A centrifuge lid turns through 90 degrees on an 8 mm rod. Shut, its weight gives 2.5 Nm; upright, almost none. Two springs, one on each side, share the work. Each should give 1.3 to 1.8 Nm with the lid shut and at least 0.3 Nm with it open.

This is the left one. Its datum is the hinge axis and the inner face of the left steel ear, 3 mm thick. The ear has a 3.2 mm hole, 6.9 mm in front of the axis and 15.7 mm below it. The lid's 1.5 mm steel flange has a 3.8 mm hole, 82.7 mm from the ear; with the lid open it lies 20.8 mm above the axis and 0.9 mm behind it. On the rod, a collar takes the first 4.5 mm from the ear, and a spacer begins at 84.5 mm.

The air is damp and the lid moves many times a day. We need 4,000 of this hand each year.

The space is a long sleeve round the rod, which suits a torsion spring with many turns. Stainless 301 spring wire stands the damp without a coating.

I use 3 mm wire on a 12.5 mm mean diameter with 25.2 turns. The rate is 185,000 x 3⁴ / (64 x 12.5 x 25.2) = 743 N mm per radian, or 13 N mm per degree. Wound 40 degrees with the lid open, it gives 0.52 Nm; at 130 degrees, shut, 1.7 Nm. Play at the legs takes a little off both. The nominal bending stress when shut is 32 x 1,700 / (π x 3³) = 640 MPa.

The pitch is 3.05 mm. The small gaps leave room for the third of a turn that winding adds, so the coils do not jam between collar and spacer. The 9.5 mm inside stays clear of the rod.

One end bends into the ear's hole. The other is a straight 30 mm leg, so the lid's flange can simply be threaded over it.

The program draws the spring as fitted with the lid open, already wound 40 degrees. It must be coiled with 25.06 turns instead of the 25.17 drawn: free, its straight leg then stands 40 degrees further back, leaning 25 degrees to the rear of upright. Coiled as drawn, it would give nothing with the lid open and only 90 x 13 = 1,170 N mm, or 1.2 Nm, with it shut.

The part in build123d (millimetres):

```python
"""Left spring, drawn as fitted with the lid open, wound 40 degrees from its free shape.

X points to the rear, Y up, and Z along the hinge axis, inward from the ear's inner face.
"""

from build123d import *

WIRE, COIL_R, COIL_PITCH, COILS, SPRING_LEGS = 3, 6.25, 3.05, 25, (16, 30)  # close-wound
COIL_IN = -45
COIL_OUT = 15
COIL_START, COIL_TURNS = 6, COILS + (COIL_OUT - COIL_IN) / 360  # from the ear inward
PLATE = 3
CUT = Mode.SUBTRACT
Z = Vector(0, 0, 1)


def bent_path(points, radius):
    with BuildLine() as path:
        FilletPolyline(*points, radius=radius)
    return list(path.edges())


def coil_path(lead, tail, bend, radius, pitch, turns, z, start=90):
    """A helix about Z. Each end runs on level for its first number, then by the steps that follow."""
    helix = Pos(0, 0, z) * Rot(0, 0, start) * Edge.make_helix(pitch, pitch * turns, radius)
    ends = []
    for at, (length, *steps) in enumerate((lead, tail)):
        points = [helix @ at, helix @ at + Z.cross(helix @ at) / radius * length * (2 * at - 1)]
        for step in steps:
            points.append(Vector(*(old if new is None else new for old, new in zip(points[-1], step))))
        ends.append(bent_path(points, bend) if steps else [Edge.make_line(*points)])
    count = round(2 * turns)
    return Wire([*ends[0], *(helix.trim(k / count, (k + 1) / count) for k in range(count)), *ends[1]])


def spring_path():
    """Along Z from the ear's inner face."""
    return coil_path((SPRING_LEGS[0], (None, None, -PLATE)), (SPRING_LEGS[1],), 2 * WIRE, COIL_R, COIL_PITCH, COIL_TURNS, COIL_START, COIL_IN)


path = spring_path()
d = WIRE
wall = 0

with BuildPart() as tube:
    with BuildSketch(Plane(path @ 0, z_dir=path % 0)):
        Circle(d / 2)
        if wall:
            Circle(d / 2 - wall, mode=CUT)
    sweep(path=path)

result = tube.part
```
